This arm carries a skateboard's wheels, steers them and slides along kerbs.

- Datum: axle centre; up is towards the deck.
- An 8.1 mm steel axle, grooved and knurled, stays fixed in it. Wheel washers stop on its ends, 74.5 mm each side.
- Point P: 24.4 mm behind, 13.7 mm up. A 9.5 mm kingpin passes P, its top leaning 15° back.
- Bushings 25 mm across press on it 1.5 mm above and below P.
- It swings 21° each way about a 45° line rising forwards from P, in a cup with a 12 mm bore. Mouth 34.7 mm from P, at the cup's lip; round bottom centred at 39.5 mm.
- A 9/16 in socket reaches the kingpin nut from below.
- Sockets 13 mm across pass vertically 17 mm ahead and 37 mm behind the axle, 20.65 mm each side.
- Loads: 3,000 N landings; 1,000 N on one wheel, 86.5 mm from the middle, with 500 N sideways, outwards at its tread 27 mm below the axle.
- 50,000 a year.

Casting the arm round the axle avoids a 149 mm deep hole. I use A356, gravity cast and treated to T6 for a yield of at least 185 MPa.

The beam is 20.5 mm across, so the front socket passes with 0.25 mm to spare. It tapers towards the wheels. A web recessed between two ribs rises from it and runs without a step into the 12 mm stem, whose ball end sits in the cup.

Round P is a ring with a 3 mm web and a 16 mm opening, 3.2 mm clear of the kingpin all round when upright, which leaves room to tilt. Both seats are 25.4 mm across. The lower one opens into a scoop for the nut's socket, leaving 2.6 mm of aluminium behind the axle.

Skirts run from the beam to the ring's rear and brace it. I still estimate 144 MPa there under the one-wheel load, to be tested.

CAD program (FreeCAD, mm):

```python
"""Hanger. The origin is the axle's centre; y runs back and z up along the kingpin, so z leans 15° back from the brief's up."""

import math

import FreeCAD as App
import Part
from FreeCAD import Vector

RAKE = 15  # of the kingpin, from square to the deck
PIVOT_ANGLE = 45  # pivot axis to the deck; it runs through the ring's centre
RING_BACK, RING_UP = 20, 19.5  # ring centre from the axle, across and along the kingpin
STEM_ROOT = 35
STEM_STRAIGHT = 37
BALL = 39.5
AXLE_L, AXLE_D = 216, 7.94  # journals for 608 bearings, ends 5/16-24 UNF
AXLE_WIRE, JOURNAL_L = 8.1, 35  # only the journals are ground
KEY_X = (-55, -35, 35, 55)
KEY_W = 4
KEY_D = 7.3
HANGER_W, BEAM_R, TAPER_L, END_DRAFT = 149, 10.25, 21, 0.2
TAPER = [(BEAM_R, BEAM_R), (9.45, 10.15), (9.1, 9.9), (8.9, 9.5), (8.7, 9.1), (8.45, 8.65), (8.2, 8.2)]  # above and below the axle, at even steps to the end
EDGE_R = 1.2  # outside edges
WEB_LEAN, WEB_FRONT = 9, 6.5  # the web's face: forward of the kingpin's direction, and ahead of the axle
LEDGE = [(4.2, 5.5), (3.2, 8.5), (0, 10.6)]  # the beam's rounded top under the web: up, ahead
LEDGE_X = (44, 58)  # it runs out under the ribs
CROWN = 5.5  # the neck is widest this far behind the web's face
NECK = [  # height, tilt, half width of the recess, half width, rib height, depth
    (1, 0, 53, 61, 2.2, 13),
    (4.2, 0, 49.5, 60.5, 2.6, 13),
    (7.2, 0, 41.5, 57, 2.6, 13.2),
    (10, 0, 32, 49, 2.4, 13.5),
    (12.8, 0, 21.5, 39, 2.2, 14),
    (15.5, 1, 12.5, 28.5, 2, 14.6),
    (18.3, 4, 7.3, 18, 1.8, 15),
    (21.5, 10, 4.5, 11.3, 1.6, 15.3),
    (25, 20, 2.9, 8, 1.5, 15.3),
    (28.5, 32, 1.9, 6.8, 1.2, 14.8),
]
STEM_D, STEM_FRONT = 12, 30  # in the cup; the web's face runs into this many degrees of it
RING_R, RING_WEB, OPENING_D, OPENING_DRAFT = 17.5, 3, 16, 0.3
SEAT_D, SEAT_FLARE, SEAT_CORNER, SCOOP_W, SCOOP_DRAFT = 25.4, 3, 1.5, 52, 1
RING_TOP, RING_UNDER = RING_UP + 3.5, RING_UP - 6
YOKE = [(RING_TOP, 18, RING_R, 19.5), (RING_UNDER, 17.5, 19.3, 20.5), (-1, 14, 29, 22)]  # up, back, half width, half depth; a 13.5 socket passes it to the rear deck nuts
YOKE_FOOT, YOKE_KNEE, KNEE_R, YOKE_ROOT = (8, -2), 40, 15, 3  # its underside, from the beam up to the ring's rear, so that a skirt braces each side of the ring
BARREL_H = 11
RING = App.Placement(Vector(0, RING_BACK, RING_UP), App.Rotation())  # this and the next two lie in the hanger
PIVOT = RING * App.Placement(Vector(), App.Rotation(Vector(1, 0, 0), 90 - PIVOT_ANGLE + RAKE))  # z along the stem
WEB = App.Placement(Vector(), App.Rotation(Vector(1, 0, 0), 90 + WEB_LEAN))  # y up the web, z ahead


def neck_frame(up, tilt):
    """On the web's face, with y running back through the neck."""
    return WEB * App.Placement(Vector(0, up, WEB_FRONT), App.Rotation(Vector(1, 0, 0), tilt - 90))


def bezier(points):
    curve = Part.BezierCurve()
    curve.setPoles(points)
    return curve.toBSpline()


def loft(wires):
    return Part.makeLoft(wires, True, False, False, 8)


def top_edge(shape):
    return max(shape.Edges, key=lambda e: e.CenterOfMass.z)


def make_axle():
    journal = AXLE_L / 2 - JOURNAL_L
    axle = Part.makeCylinder(AXLE_D / 2, AXLE_L, Vector(0, 0, -AXLE_L / 2)).fuse(
        Part.makeCylinder(AXLE_WIRE / 2, 2 * journal, Vector(0, 0, -journal))
    )
    for x in KEY_X:
        base = Vector(0, 0, x - KEY_W / 2)
        key = Part.makeCylinder(AXLE_WIRE, KEY_W, base).cut(Part.makeCylinder(KEY_D / 2, KEY_W, base))
        axle = axle.cut(key)
    return axle


end, rear = HANGER_W / 2, RING_BACK + 2 * RING_R

# Recessed web with a rib along each edge, flowing up into the neck; a spine runs down its back to the ring
sections = []
for up, tilt, inner, outer, rib, depth in NECK:
    band = outer - inner
    wall = [(inner, 0), (inner + band / 8, 0), (inner + band / 8, -rib), (inner + band / 3, -rib)]
    flank = [wall[-1], (outer - band / 5, -rib), (outer, CROWN / 4), (outer, CROWN)]
    back = [flank[-1], (outer, CROWN * 1.5), ((outer + 1.5 * CROWN) / 3, CROWN * 1.7), ((outer + STEM_D) / 4, depth), (0, depth)]
    curves = [wall, flank, back]
    curves += [[(-x, y) for x, y in reversed(curve)] for curve in (back, flank, wall)]
    frame = neck_frame(up, tilt)
    # One smooth edge round the outside and one across the web, like the stem's two arcs
    outside, *others = [bezier([frame.multVec(Vector(x, y, 0)) for x, y in curve]) for curve in curves]
    for other in others:
        outside.join(other)
    across = Part.LineSegment(outside.EndPoint, outside.StartPoint)
    sections.append(Part.Wire([outside.toShape(), across.toShape()]))
# It bends forward and runs round into the stem with no step
stem_r = STEM_D / 2
front_x = stem_r * math.sin(math.radians(STEM_FRONT / 2))
front_y = -stem_r * math.cos(math.radians(STEM_FRONT / 2))
for along in (STEM_ROOT, STEM_STRAIGHT):
    p1, p2, p3, p4 = [
        PIVOT.multVec(Vector(x, y, along))
        for x, y in ((front_x, front_y), (0, stem_r), (-front_x, front_y), (0, -stem_r))
    ]
    sections.append(Part.Wire([Part.Arc(p1, p2, p3).toShape(), Part.Arc(p3, p4, p1).toShape()]))
neck = loft(sections)

# Ring, spreading down onto the beam
circle = Part.Wire(Part.makeCircle(1))
ellipses = [
    # a quarter turn puts the seam in front
    circle.transformGeometry(App.Matrix(0, width, 0, 0, -depth, 0, 0, back, 0, 0, 1, up, 0, 0, 0, 1))
    for up, back, width, depth in YOKE
]
underside = Part.Face(Part.makePolygon([
    Vector(-end, y, z)
    for y, z in (YOKE_FOOT, (YOKE_KNEE, RING_UNDER), (rear, RING_UNDER), (rear, YOKE_FOOT[1]), YOKE_FOOT)
])).extrude(Vector(2 * end, 0, 0))
knee = [e for e in underside.Edges if all(abs(v.Y - YOKE_KNEE) < 1e-6 for v in e.Vertexes)]
underside = underside.makeFillet(KNEE_R, knee)
yoke = loft(ellipses)
yoke = yoke.makeFillet(EDGE_R, [top_edge(yoke)]).cut(underside)
rim = [
    e for e in yoke.Edges
    if not isinstance(e.Curve, Part.Line)
    and YOKE_FOOT[0] < e.CenterOfMass.y < rear
    and 0 < e.CenterOfMass.z < RING_UNDER
]
yoke = yoke.makeFillet(EDGE_R, rim)

# The road bushing's seat, opening into a scoop for the nut and its socket
scoop = loft([
    Part.Wire(Part.makeCircle(SEAT_D / 2, Vector(0, RING_BACK, RING_UP - RING_WEB / 2))),
    Part.Wire(Part.Ellipse(Vector(0, RING_BACK, -BEAM_R), SCOOP_W / 2, SEAT_D / 2 + SCOOP_DRAFT).toShape()),
])
scoop = scoop.makeFillet(SEAT_CORNER, [top_edge(scoop)])

# The beam's ends taper, with a low shoulder on top where the ribs run out
rounds = [
    Part.Wire(Part.makeCircle(
        (top + bottom) / 2,
        Vector(0, (top - bottom) / 2, end - TAPER_L + n * (TAPER_L - END_DRAFT) / (len(TAPER) - 1)),
    ))
    for n, (top, bottom) in enumerate(TAPER)
]
taper = loft(rounds)
taper = taper.makeFillet(EDGE_R, [top_edge(taper)])
taper.Placement = App.Placement(Vector(), App.Rotation(Vector(1, 1, 1), 120))  # x to y, y to z, z to x
taper = taper.fuse(Part.makeCone(
    TAPER[-1][0] - EDGE_R, AXLE_D / 2, END_DRAFT, Vector(end - END_DRAFT, 0, 0), Vector(1, 0, 0)
))

# The recess reaches down into the beam
deep, shallow = LEDGE[0][1], LEDGE[-1][1]
p1, p2, p3 = [Vector(-end, up, ahead) for up, ahead in LEDGE]
ledge = Part.Wire(
    [Part.Arc(p1, p2, p3).toShape()]
    + Part.makePolygon([p3, Vector(-end, RING_UP, shallow), Vector(-end, RING_UP, deep), p1]).Edges
)
runout = Part.makePolygon([
    Vector(x, -RING_UP, z)
    for x, z in (
        (-LEDGE_X[0], deep), (LEDGE_X[0], deep), (LEDGE_X[1], shallow), (-LEDGE_X[1], shallow), (-LEDGE_X[0], deep),
    )
])
recess = Part.Face(ledge).extrude(Vector(2 * end, 0, 0)).common(
    Part.Face(runout).extrude(Vector(0, 2 * RING_UP, 0))
)
recess.Placement = WEB

# Pivot stem with a ball end
stem = Part.makeCylinder(STEM_D / 2, BALL - STEM_STRAIGHT, Vector(0, 0, STEM_STRAIGHT)).fuse(
    Part.makeSphere(STEM_D / 2, Vector(0, 0, BALL), Vector(0, 0, 1), 0, 90, 360)
)
stem.Placement = PIVOT

# Kingpin opening and the board bushing's flared seat
floor, edge = RING_WEB / 2, OPENING_D / 2 + OPENING_DRAFT
seat = Part.Face(Part.makePolygon([
    Vector(x, 0, z)
    for x, z in (
        (0, -floor), (edge, -floor), (OPENING_D / 2, 0), (edge, floor), (SEAT_D / 2, floor),
        (SEAT_D / 2 + SEAT_FLARE, BARREL_H), (0, BARREL_H), (0, -floor),
    )
])).revolve(Vector(), Vector(0, 0, 1), 360)
corner = [e for e in seat.Edges if isinstance(e.Curve, Part.Circle) and abs(e.Curve.Radius - SEAT_D / 2) < 1e-6]
seat = seat.makeFillet(SEAT_CORNER, corner)
seat.Placement = RING

beam_l = HANGER_W - 2 * TAPER_L
beam = Part.makeCylinder(BEAM_R, beam_l, Vector(0, 0, -beam_l / 2))
beam.rotate(Vector(), Vector(0, 1, 0), 90)
axle = make_axle()
axle.rotate(Vector(), Vector(0, 1, 0), 90)

hanger = beam.fuse(taper).fuse(taper.mirror(Vector(), Vector(1, 0, 0))).fuse(yoke)
# where the yoke meets the beam
root = App.BoundBox(TAPER_L - end, -BEAM_R - 1, YOKE_FOOT[1], end - TAPER_L, BEAM_R + 1, BEAM_R + 1)
hanger = hanger.makeFillet(YOKE_ROOT, [e for e in hanger.Edges if root.isInside(e.BoundBox)])
hanger = hanger.cut(recess).fuse(neck).fuse(stem)
hanger = hanger.cut(seat).cut(scoop).cut(axle)

result = hanger.removeSplitter()
Part.show(result)
```
